- Mounts a glass code disc on the end of a motor shaft, true and at a fixed height, with no setting by hand. 3,040 rpm, almost no torque.
- Heights are from the shaft's shoulder, plus toward the shaft end.
- Shaft: 5.99 mm seat from a 7.99 mm shoulder at 0 to its end at +9, with an M3 thread inside.
- Disc: 30 mm outside, 10 mm bore, 1 mm thick. Its front face belongs at +7.5, with 0.75 mm of air on each side in the read head.
- Washer under the M3 screw: 9 mm across.
- A fixed plate with a 15 mm hole surrounds the part from -1 to +5.
- About 90 °C; 400 a year.

Two lengths do the work. From the foot to the disc's seat is 7.5 mm, which puts the disc in the middle of the read head's slot. The whole hub is 9.5 mm long, half a millimetre more than the shaft seat, so the screw and washer clamp the hub on the shoulder and not the shaft's end.

The disc is glued to a 14 mm flange and centred on a 9.96 mm spigot. That spigot stands 1 mm above the glass, so the washer never presses on it. The flange leaves 0.5 mm to the fixed plate all round.

The 6 mm bore is reamed to slide on by hand. Its foot has only a 0.2 mm chamfer, because the shoulder it stands on is narrow.

Aluminium bar is turned, reamed and parted, then faced to length from the disc's seat, the surface that counts.

The part in CadQuery (millimetres):

```python
"""Disc hub."""

import cadquery as cq

SLIP = 0.04  # comes off a spigot that is pushed in by hand
EDGE = 0.3  # broken edge
RIB_Y = 241
RIB_T = 6
RIB_BACK_Y = RIB_Y + RIB_T
BASE_T = 4
ENCODER_Y = RIB_BACK_Y + BASE_T
DISC_BORE = 10
DISC_Z = 2.5
DISC_HUB_Y = 246
DISC_HUB_D = 14
DISC_HUB_L = 9.5
DISC_HUB_BORE = 6
DISC_SEAT_T = ENCODER_Y + DISC_Z - DISC_HUB_Y

hub = (
    cq.Workplane("XY")
    .circle(DISC_HUB_D / 2)
    .extrude(DISC_SEAT_T)
    .faces(">Z")
    .workplane()
    .circle((DISC_BORE - SLIP) / 2)
    .extrude(DISC_HUB_L - DISC_SEAT_T)
    .faces(">Z")
    .edges()
    .chamfer(EDGE)
    .faces(">Z")
    .workplane()
    .hole(DISC_HUB_BORE)
    .faces("<Z")
    .edges(cq.selectors.RadiusNthSelector(0))
    .chamfer(0.2)
)

result = hub
```
